- Ends the swing of a robot's turning fork in both directions, should its drive overrun.
- Datum: turning axis, and the top of the steel table that carries this part.
- Two rubber buffers, 36 across, with M8 studs 8 long, face opposite ways on one line, 194 from the axis and 18.5 above the table. Posts on the fork strike them.
- The fork's base turns 40 above the table. A proximity switch in it, 231 from the axis, has its face 38 above the table and must see steel within 4 when the fork is at its middle.
- A belt guard sweeps out to 146 from the axis.
- Impact: about 22 J, or 3 kN at the buffer.
- 300 a year.

One block can carry both buffers and also be the switch's target. It is cut by laser from 20 mm S235, then drilled and tapped in a jig, and welded to the table.

- **Thickness 20:** a single M8 thread runs through. A buffer screws in from each side, and their 8 mm studs leave 4 between them.
- **Height 36:** the top passes 2 under the switch, within its range, and 4 under the fork's base.
- **Length 66:** it runs from 174 to 240 from the axis. The inner end clears the belt guard by 28; the outer end reaches past the switch.

A blow of 3 kN acts 18.5 above the weld: 55 N m. Across a foot of 66 × 20 that is about 13 MPa.

The weld bears more, as it can't run all round. The buffers' rims hang only 0.5 above the table, and a bead under them would hold them off the block. So the weld, a fillet with a throat of 4, runs across both ends, and along each side only from 212 from the axis to the outer end. Bending puts about 20 MPa on it; twist, as the blow lands 24 inward of the weld's middle, adds 13 at most, and shear 8. That is 41 MPa at most, which is low for S235.

The model, in CadQuery:

```python
"""Turn stop. Its origin is on the turning axis, at the underside of the fork's base, 40 above the table."""

import cadquery as cq

BRACKET_TOP = 1620
TABLE_T = 10
FORK_Z = 1670
TURN_STOP = (174, 240, 20, -4)
TURN_BUFFER = (194, -21.5)
TABLE_TOP = BRACKET_TOP + TABLE_T - FORK_Z

x0, x1, t, top = TURN_STOP
result = (
    cq.Workplane("XZ")
    .moveTo((x0 + x1) / 2, (TABLE_TOP + top) / 2)
    .rect(x1 - x0, top - TABLE_TOP)
    .moveTo(*TURN_BUFFER)
    .circle(8 / 2)
    .extrude(t / 2, both=True)
    .edges("|Y and >Z")
    .fillet(2)
)
```
